- The first thing to touch the floor when a 63 kg running robot falls backward. One sits on the rear of each hip roll drive.
- It is glued to a flat land on the drive's cover: an arc between radii of 70.5 and 87 mm, about 92° long at its outer edge and 122° at mid-width.
- Under the land lie two M4 cap screws, 7 mm across the head, on a 159 mm circle, 30° either side of the arc's middle. A key must reach them with the bumper in place.
- Design blow: 10 kN on one bumper, along the drive's axis.
- Indoor floor, room temperature.
- 20 a year, with no mould.

Without a mould, the bumper has to come out of sheet. I cut it by water jet from 15 mm natural rubber, as a plain arc with the same section throughout. A laser would char so thick an edge and leave soot beside the glue.

It covers most of the land: 72 to 87 mm in radius, 84° between the centres of its round ends. The ends have no corners at which the glue could start to peel. That gives about 1,850 mm² of rubber, so 10 kN presses on the cover with 5.4 MPa, spread over its whole face instead of one edge.

The same jet cuts two 7 mm holes over the screw heads, for the key.

Pads of 15 mm can't swallow the energy of a whole fall. They soften the first contact and lead it into the land; how much gets through is to be tested in a drop.

CAD program (build123d, mm):

```python
"""Roll drive bumper. The robot's rearmost point"""

import math
from types import SimpleNamespace
from build123d import *

HEAD = {2.5: 4.5, 3: 5.5, 4: 7, 5: 8.5, 6: 10, 8: 13}
NIP = 0.2  # a clamped bearing ring stands so far out of its seat, which is more than its width may lack
WAVE_SPRING = (1, 1.4, 0.2)


def drive_size(**sizes):
    """A drive's sizes, with the levels along its axis that follow from them."""
    s = SimpleNamespace(**sizes)
    s.register, s.cavity, s.boss, s.rotor = s.body - 6, s.body - 2 * s.wall, s.gear + 3, s.stator - 2 * AIR_GAP
    s.yoke = s.cavity - (s.cavity - s.stator) / 5
    s.coils, s.shoulder = round((s.yoke + s.stator) / 2), min(s.shaft, s.roller[0] + 7)  # the shoulders bear on the inner ring only
    s.play = round(s.body / 1200, 2)  # of the register in its link
    s.tight = round(s.body / 2000, 2)  # of the spigot in the rear housing, which goes on warm; both are turned to IT7, so none is loose
    s.sun = round(s.teeth / (math.sqrt(s.ratio) - 1))
    s.z_lip, s.z_brim, s.z_nose, s.z_rim, s.z_flange, s.z_roller = 3, 2, -1.5, -2, -5, -5.5
    s.z_gear = s.z_roller - s.roller[2]
    s.z_ears, s.z_journal = s.z_gear - s.gear_bolts[1] - 1, s.z_gear + CARRIER_PILOT + 2 * NIP
    s.z_gear_head, s.z_clamp_head = s.z_ears + s.gear_screw, s.z_gear - CARRIER_PLATE + s.clamp_screw
    s.z_end = s.z_gear - CARRIER_PLATE - sum(s.rows) - 8
    s.z_stack, s.z_wall, s.z_back = s.z_end - 2.5, s.z_end - 4, s.z_end - 13 - WAVE_SPRING[0]
    s.z_disc, s.z_magnet, s.z_board = s.z_back + 0.8, s.z_back + 1.5, s.z_back - PAD
    s.z_cover = s.z_board - BOARD - s.board.room - COVER_WALL
    return s


def board_size(**sizes):
    return SimpleNamespace(**{"bay": None, "window": None, "terminals": None, "lamp": None, **sizes})


BOARD = 1.6
PAD = 0.5
COVER_WALL = 1.5
AIR_GAP = 0.5
CARRIER_PILOT = 3
CARRIER_PLATE = 3
PLUG_Y = 12
LUG_BOX = (22, 70, 23, 2)
LEG_BOARD = board_size(name="Leg", d=140, room=14, posts=[(39, 48), (57, 72), (57, 144), (57, 216), (57, 288), (39, 312)], leads=(130, 4.4, 4.5, 9), phases=(252, 180, 108), sensor=54,
                       bay=(52, -48, 48), sockets={"in": (LUG_BOX[1], PLUG_Y), "on": (LUG_BOX[1], -PLUG_Y), "ankle": (64, -35)}, reliefs=[(22, 40, -24, 24), (34, 46, -43, -27)],
                       terminals={"VBUS": (32, 10), "GND": (32, -10)}, lamp=(47, 32))
MEDIUM = drive_size(name="Medium", body=150, wall=1.5, flange=168, bolts=(159, 4, 6), roller=(70, 100, 13), shaft=78, seal=86,
                    gear=116, teeth=78, rows=(10, 4), gear_bolts=(108, 4, 12), gear_screw=20, gear_dowels=(4, (0, 120, 240), 12),
                    stator=119, stack=12, coil_end=2.5, slots=36, magnets=109, ball=(15, 24, 5), sun_shank=10, spindle=45,
                    clamp=(59, 6, 6), clamp_screw=20, out=78, out_height=11, out_bolts=(61, 6, 6), out_thread=13, pilot=48, recess=43, dowel=5,
                    board=LEG_BOARD, ratio=16, rated=75, peak=220, speed=860)
BUMPER = (72, 87, 15, 138)


def at_angle(radius, angle):
    return radius * math.cos(math.radians(angle)), radius * math.sin(math.radians(angle))


def polar(d, count, start=None):
    """Evenly spaced places on a circle, half a step off the X axis unless a start is given."""
    return [at_angle(d / 2, (180 / count if start is None else start) + 360 * k / count) for k in range(count)]


def arc_slot(radius, width, start, end):
    arc = Edge.make_three_point_arc(*(at_angle(radius, angle) for angle in (start, (start + end) / 2, end)))
    return Face(Wire([arc]).offset_2d(width / 2))


def slab(outline, z0, z1, mode=Mode.ADD, on=Plane.XY):
    extrude(on.offset(z0) * outline, abs(z1 - z0), dir=on.z_dir * math.copysign(1, z1 - z0), mode=mode)


def bosses(d, z0, z1, spots=((0, 0),), on=Plane.XY, mode=Mode.ADD):
    with Locations(*[on.location * Pos(x, y, (z0 + z1) / 2) for x, y in spots]):
        Cylinder(d / 2, abs(z1 - z0), mode=mode)


def holes(d, z0, z1, spots=((0, 0),), on=Plane.XY):
    bosses(d, z0, z1, spots, on, Mode.SUBTRACT)


inner, outer, height, start = BUMPER
with BuildPart() as bumper:
    slab(arc_slot((inner + outer) / 2, outer - inner, start, 360 - start), 0, height)
    holes(HEAD[MEDIUM.bolts[1]], 0, height, polar(MEDIUM.bolts[0], MEDIUM.bolts[2]))

result = bumper.part
```
